Fixed core of an outrunner motor that drives a propeller upward. Heights are from the mounting plate's top face.

- Stator: bore 38 mm, from 17 to 57 mm, with a 3.2 mm keyway. Torque 13 N m at peak.
- Two bearings, 28 mm outside and 8 mm wide, at −1.5 and 49 mm, with a 42.5 mm long spacer between their outer rings. The lower one also centres the part in the plate. A 16 mm shaft shoulder turns above the upper one.
- Lift: 376 N upward through the bearings' outer rings.
- Plate: four M5 screws come up on an 82 mm circle, 90° apart, two of them on the bolt line. Two bolt tips rise 0.4 mm above it, 30 mm either side of centre. Four 22 mm openings for air and leads lie at 35 mm radius, 40° either side of the bolt line.
- The spinning bell is 102 mm across, 90 mm inside at its lower rim, and starts at 8 mm; its cap is at 64 mm.
- Open to outdoor air. 48 a year.

One turned piece holds both bearings and the stator, so they share an axis. It is 7075-T6, turned from a billet in two chuckings, then drilled and slotted on the mill and anodised.

Both bearings sit in one 28 mm bore that opens downward. A lip at the top, 24 mm inside, stops them: lift pulls the rings against metal, not against glue.

The stator seat is 37.94 mm, which leaves room for retaining compound. A press fit would squeeze the 5 mm wall and pinch the upper bearing. A 3 mm pin backs the glue; alone it would see 13 / 0.019 = 684 N, or 97 MPa of shear.

The flange is 7 mm thick and 102 mm across, and ends 1 mm under the bell. It repeats the plate's four 22 mm openings, and four slots in its rim let in more air. The bell's rim reaches in to 45 mm radius: slots that stopped at 47 mm, outside the screws, would leave their air only the 1 mm gap. So they lie midway between the screws and reach in to 42 mm, where they come out inside the bell and meet the openings. Two 7 mm holes clear the bolt tips.

CAD program (build123d, mm):

```python
"""Carrier. z = 0 lies 8 mm below the plate's top face; x runs along the bolt line."""

from math import cos, radians, sin
from build123d import *

MOTOR_D = 102
MOUNT_T = 8
MOUNT_BOLT_R = 30
CARRIER_SCREW_R = 41
INLET_R, INLET_D, INLET_ANGLE = 35, 22, 40
FLANGE_TOP = 15
SCOOP_R, SCOOP_D, SCOOP_ARC, SCOOP_Z = 42, 20, 30, 10.5  # four air slots in the flange's rim, between the screws; they reach inside the bell
STACK_Z = (25, 65)
STATOR_BORE = 38
HUB_D, HUB_TOP, LIP_D = 44, 67, 24
BEARING_D = 28
BEARING_WIDTH = 8
BEARING_Z = (6.5, 57)
STATOR_PIN = (3, 6)
STATOR_PIN_Z = 35
X = Vector(1, 0, 0)
Z = Vector(0, 0, 1)


def facing(at, out):
    """A place at a point, with its z axis along a direction."""
    return Plane(at, z_dir=out).location


def turned(profile):
    """A round piece from its half section (radius, height)."""
    with BuildPart() as piece:
        with BuildSketch(Plane.XZ):
            Polygon(*profile, align=None)
        revolve(axis=Axis.Z)
    return piece.part


INLETS = [(i * INLET_R * cos(radians(INLET_ANGLE)), j * INLET_R * sin(radians(INLET_ANGLE))) for i, j in ((1, 1), (-1, 1), (-1, -1), (1, -1))]
STATOR_SEAT = STATOR_BORE - 0.06  # room for retaining compound; a press would pinch the upper bearing
CARRIER_OUTSIDE = [(MOTOR_D / 2, MOUNT_T), (MOTOR_D / 2, FLANGE_TOP - 3), (MOTOR_D / 2 - 3, FLANGE_TOP), (HUB_D / 2, FLANGE_TOP), (HUB_D / 2, STACK_Z[0]), (STATOR_SEAT / 2, STACK_Z[0]),
                   (STATOR_SEAT / 2, HUB_TOP - 1), (STATOR_SEAT / 2 - 1, HUB_TOP)]
CARRIER_INSIDE = [(LIP_D / 2, HUB_TOP), (LIP_D / 2, BEARING_Z[1] + BEARING_WIDTH), (BEARING_D / 2, BEARING_Z[1] + BEARING_WIDTH), (BEARING_D / 2, MOUNT_T + 0.5), (BEARING_D / 2 + 0.5, MOUNT_T)]

with BuildPart() as carrier:
    add(turned(CARRIER_OUTSIDE + CARRIER_INSIDE))
    with Locations(*INLETS):
        Hole(INLET_D / 2)
    with PolarLocations(CARRIER_SCREW_R, 4):
        Hole(2.5)  # M5
    with PolarLocations(MOUNT_BOLT_R, 2):
        Hole(3.5)  # room for the mount bolts' tips
    with BuildSketch(Plane.XY.offset(SCOOP_Z)):
        for k in range(4):
            SlotArc(Edge.make_circle(SCOOP_R + SCOOP_D / 2, start_angle=90 * (k + 0.5) - SCOOP_ARC / 2, end_angle=90 * (k + 0.5) + SCOOP_ARC / 2), SCOOP_D)
    extrude(amount=FLANGE_TOP - SCOOP_Z, dir=Z, mode=Mode.SUBTRACT)
    with Locations(facing((-STATOR_BORE / 2, 0, STATOR_PIN_Z), -X)):
        Hole(STATOR_PIN[0] / 2, depth=7)

result = carrier.part
```
